- Reaches from a powered leg link round behind the patient's limb and carries a padded cuff there. The same part serves thighs and shanks, left and right: 120 a year.
- Link: a fork of two 8 mm plates with a 50 mm gap. Two M8 knobs cross it, 3 mm in front of the joint axis and 37 mm behind it. They thread into the inner plate.
- Cuff: held by two M5 screws, 12 mm apart. The strap and cuff lie on the bracket's front, 73.5 mm behind the joint axis.
- Cuff middles, inboard from the gap's inner edge: 98 mm for shanks; 110, 122, 134 or 146 mm for thighs.
- The therapist must be able to shift the cuff 12 mm forward or back.
- Worst load: 630 N fore or aft on the cuff.

One bracket has to serve five cuff places on either leg, so it is symmetrical in height and has all settings drilled in. It is milled from 6061, 18 mm thick, as a flat L.

The stem is 49.94 mm wide and fills the fork, so the knobs clamp it without bending the plates. Each knob has three 8.4 mm holes, 12 mm apart, for the shift fore and aft.

The arm has six M5 threads in a row, 12 mm apart. Any neighbouring pair takes a cuff, and together they give all five places.

The arm is 14 mm deep at its tip and 20 mm at its root. With the cuff furthest in, 630 N acts 139 mm from the root: 88 N m, or 73 MPa. At the outermost thread, where 5 mm of the width is missing, it is 80 MPa. So the taper keeps the stress nearly even, and the tip stays thin behind the limb.

The part in OpenSCAD (millimetres):

```openscad
// Cuff bracket, as it sits on a left leg.
//
// x runs outboard, with the inner edge of the fork's gap at x = 222; y runs backward from the joint axis; z = 0 is at half the bracket's height.

$fn = 96;

WEB_T = 1.5;
LINK_X = [214, 272];
LINK_T = 8;
CUFF_BACK = 72;
CUFF_KNOB_Y = [-3, 37];
CUFF_SCREW_X = [-6, 6];
BRACKET_T = 18;
BRACKET_ARM = [14, 20];
BRACKET_HOLE = 8.4;
BRACKET_PITCH = 12;
THIGH_CUFF_X = 112;
SHANK_CUFF_X = 124;
CUFF_SETTINGS = [for (k = [0:3]) THIGH_CUFF_X - k * BRACKET_PITCH];
CUFF_FLAT = 14;
FORK_GAP = LINK_X[1] - LINK_X[0] - LINK_T;

// Direction from the circles' centres to the string between a and b, each [x, y, radius].
function turn(a, b) =
    atan2(b[1] - a[1], b[0] - a[0]) - acos((a[2] - b[2]) / norm([b[0] - a[0], b[1] - a[1]]));

// Lines and arcs of a string led anticlockwise round circles; a negative radius turns it the other way.
function taut(chain) =
    let (n = len(chain))
    [for (i = [0:n - 1])
        let (
            c = chain[i],
            start = turn(chain[(i + n - 1) % n], c),
            end = turn(c, chain[(i + 1) % n]),
            sweep = (end - start + 540) % 360 - 180,
            steps = ceil($fn * abs(sweep) / 360)
        )
        for (k = [0:steps])
            let (angle = start + sweep * k / steps)
            [c[0] + c[2] * cos(angle), c[1] + c[2] * sin(angle)]];

function span(size, middle = 0) = [middle - size / 2, middle + size / 2];

module cuff_bracket_outline() {
    stem = span(FORK_GAP - 0.06, LINK_X[1] - FORK_GAP / 2);
    inner = stem[0];
    outer = stem[1];
    seat = CUFF_BACK + WEB_T;
    front = CUFF_KNOB_Y[0] - BRACKET_PITCH - 7;
    back = seat + BRACKET_ARM[0];
    tip = CUFF_SETTINGS[3] - CUFF_FLAT;
    polygon(taut([
        [inner + 3, front + 3, 3],
        [outer - 3, front + 3, 3],
        [outer - 20, back - 20, 20],
        [tip, back - 3, 3],
        [tip, seat + 3, 3],
        [150, seat - 60, -60],
        [inner - 7, back - BRACKET_ARM[1] - 7, -7]
    ]));
}

// its stem fills the fork, and both knobs pass through it in one of three settings
difference() {
    linear_extrude(height = BRACKET_T, center = true)
        cuff_bracket_outline();

    for (y = CUFF_KNOB_Y, k = [-1:1])
        translate([LINK_X[1], y + k * BRACKET_PITCH, 0])
            rotate([0, -90, 0])
                cylinder(d = BRACKET_HOLE, h = FORK_GAP);

    // neighbouring settings share a screw hole
    for (x = [CUFF_SETTINGS[3] + CUFF_SCREW_X[0] : BRACKET_PITCH : SHANK_CUFF_X + CUFF_SCREW_X[1]])
        translate([x, CUFF_BACK, 0])
            rotate([-90, 0, 0])
                cylinder(d = 5, h = BRACKET_ARM[1]);
}
```
